On a small turntable, six liquids arrive by hose from above and must leave sideways toward a cooking pot. This part turns each flow through 90° without mixing them. Datum: turntable axis and top face, in mm.

- Six nozzles with M6 × 1 threads, 6 long, all pointing outward; bodies 8 across.
- Six hose fittings with M8 × 1 threads, 5 long, collars 10 across, screwed in from above.
- Turntable: 6 thick, with holes for two M4 × 12 screws from below at radius 40 and 58.
- Hoses rise through a 25 mm hole at the axis; screw heads around it reach 25 out.
- A cover of 65.5 inside radius surrounds the hoses and fittings; the nozzles must stand outside it. The part passes through a slot in the cover, 27.5 wide and open to 48.5 above the turntable's top face.
- Liquids: oil, sauces, starch water and water, at 2 bar. Must be cleanable.
- 200 a year.

Six separate right-angle passages in food-safe metal are easiest as crossed drillings in a solid block. It is 304 stainless, sawn from flat bar, then drilled and tapped. No casting tool would pay at this volume.

The block is 58 × 26 × 48 mm and runs from radius 26, clear of the screw heads, to 84, outside the cover. Nozzles sit in three rows of two at heights 8, 23 and 38. Fittings sit in three pairs at radius 33, 45 and 57, 12 mm apart for their 10 mm collars.

The trick is the pairing. The innermost fittings feed the lowest row, the outermost the highest. Each vertical hole then ends above the longer passages under it, with about 7 mm of metal between.

The two columns stand 13 mm apart. The M4 holes from below lie midway, with 2 mm of wall to the nearest passage, and their threads are 8 mm deep.

CAD program (CadQuery, mm):

```python
"""Nozzle block."""

import cadquery as cq


def blind_thread(d, pitch, length, deep=0):
    """The room of a blind tapped hole along -z: the thread, the core hole (deep, or 1.5 pitches more) and the drill's point."""
    core = (d - pitch) / 2
    floor = -max(deep, length + 1.5 * pitch)
    return (
        cq.Workplane("XZ")
        .polyline([(0, 0), (d / 2, 0), (d / 2, -length), (core, -length), (core, floor), (0, floor - 0.6 * core)])
        .close()
        .revolve(360, (0, 0), (0, 1))
    )


BLOCK_R, BLOCK_W, BLOCK_H, BLOCK_SCREW_R, BLOCK_THREAD = (26, 84), 26, 48, (40, 58), 8
NOZZLE_ROWS = [(8, 33), (23, 45), (38, 57)]
NOZZLE_Y = 6.5
BARB_THREAD = 8
BARB_DEEP = 6.5
FEED_PAST = 3

block = cq.Workplane("XY", origin=(BLOCK_R[0], 0, 0)).box(
    BLOCK_R[1] - BLOCK_R[0], BLOCK_W, BLOCK_H, centered=(False, True, False)
)
for z, r in NOZZLE_ROWS:
    nozzle = blind_thread(6, 1, 10, BLOCK_R[1] - r).rotate((0, 0, 0), (0, 1, 0), 90)
    barb = blind_thread(BARB_THREAD, 1, BARB_DEEP, BLOCK_H - z + FEED_PAST)
    for y in (-NOZZLE_Y, NOZZLE_Y):
        block = block.cut(nozzle.translate((BLOCK_R[1], y, z)))
        block = block.cut(barb.translate((r, y, BLOCK_H)))

screw = blind_thread(4, 0.7, BLOCK_THREAD).rotate((0, 0, 0), (1, 0, 0), 180)
for r in BLOCK_SCREW_R:
    block = block.cut(screw.translate((r, 0, 0)))

result = block
```
